Exhaust from a firefighting robot's diesel leaves the silencer upward through a housing roof, and this pipe leads it away. Heights are from the roof's top on the silencer's axis. The silencer's spigot is 70.4 mm in diameter and ends at -98.6 mm; a stepped band clamp seals a 30 mm lap between it and a 76 mm pipe. The roof hole is 90 mm wide, and the pipe may not touch it, because silencer and roof move apart. A collar 108 mm wide, welded round the pipe at 17 mm, keeps rain out of the gap. A heat shield of 65 mm inside radius stands round the pipe up to 95 mm. The robot's side is 170 mm to the left of the axis, and boom hoses pass 140 mm to the right. Hot gas inside, mist and rain outside; 12 a year.

Heat, condensate and spray call for stainless steel 304. A tube of 76.2 × 2.4 mm has a 71.4 mm bore, which slips over the spigot with 1 mm to spare and suits the clamp. It leaves 7 mm all round in the roof hole, so the silencer alone carries it.

The pipe runs straight for 208 mm, through the roof and most of the shield, and then turns 100° on a 150 mm radius, about two diameters, which a tube bender makes in one bend. The extra 10° beyond level tips the mouth downward, so falling water does not enter while the robot stands level. On a climb steeper than about 11.5° the mouth looks upward, and what falls in runs down to the silencer's condensate drain. After the bend 40 mm stay straight. The mouth is turned forward and outward: its rim stays about 29 mm inside the robot's side, and the gas blows away from the boom's hoses.

The part in OpenSCAD (millimetres):

```openscad
// Tail pipe. z = 0 is 4.76 mm above the roof's top, on the foot plate of the heat shield.
// The pipe bends toward -x, the robot's left, and is turned 60 degrees toward the front
// when it is fitted.

$fn = 96;
eps = 0.01;

SHEET = 4.76;
PLATE = 6.35;
DECK = 1170;
HOUSING_LOW = 630;
HOUSING_FLOOR = HOUSING_LOW + PLATE;
STACK_D = 76.2;

function polar(radius, angle) = [radius * cos(angle), radius * sin(angle)];

SILENCER_H = 370;
SILENCER_SPIGOT = 65;
STACK_WALL = 2.4;
STACK_BEND = 150;
STACK_RISE = 75;
STACK_END = 40;
STACK_LAP = 30;
STACK_TURN = 100;
STACK_LOW = HOUSING_FLOOR + SILENCER_H + SILENCER_SPIGOT - STACK_LAP - DECK - SHEET;
BEND_STEP = 1;  // degrees between the rings of the bend

// Centre of the pipe in the bend, as [x, z]
function bend_point(angle) = [-STACK_BEND, STACK_RISE] + polar(STACK_BEND, angle);

// A solid round bar along the pipe's way, longer by extra at both ends
module bar(r, extra = 0) {
    // Each ring is [centre, tilt]
    way = concat(
        [[[0, STACK_LOW - extra], 0]],
        [for (a = [0 : BEND_STEP : STACK_TURN]) [bend_point(a), a]],
        [[bend_point(STACK_TURN) + polar(STACK_END + extra, 90 + STACK_TURN), STACK_TURN]]
    );
    n = $fn;
    last = len(way) - 1;

    points = [
        for (ring = way, j = [0 : n - 1])
            let (a = 360 * j / n, p = ring[0] + polar(r * cos(a), ring[1]))
            [p[0], r * sin(a), p[1]]
    ];
    sides = [
        for (i = [0 : last - 1], j = [0 : n - 1])
            let (k = (j + 1) % n)
            [i * n + j, (i + 1) * n + j, (i + 1) * n + k, i * n + k]
    ];
    low_end = [for (j = [0 : n - 1]) j];
    high_end = [for (j = [n - 1 : -1 : 0]) last * n + j];

    polyhedron(points, concat([low_end], sides, [high_end]), convexity = 4);
}

module tail_pipe() {
    difference() {
        bar(STACK_D / 2);
        bar(STACK_D / 2 - STACK_WALL, eps);
    }
}

tail_pipe();
```
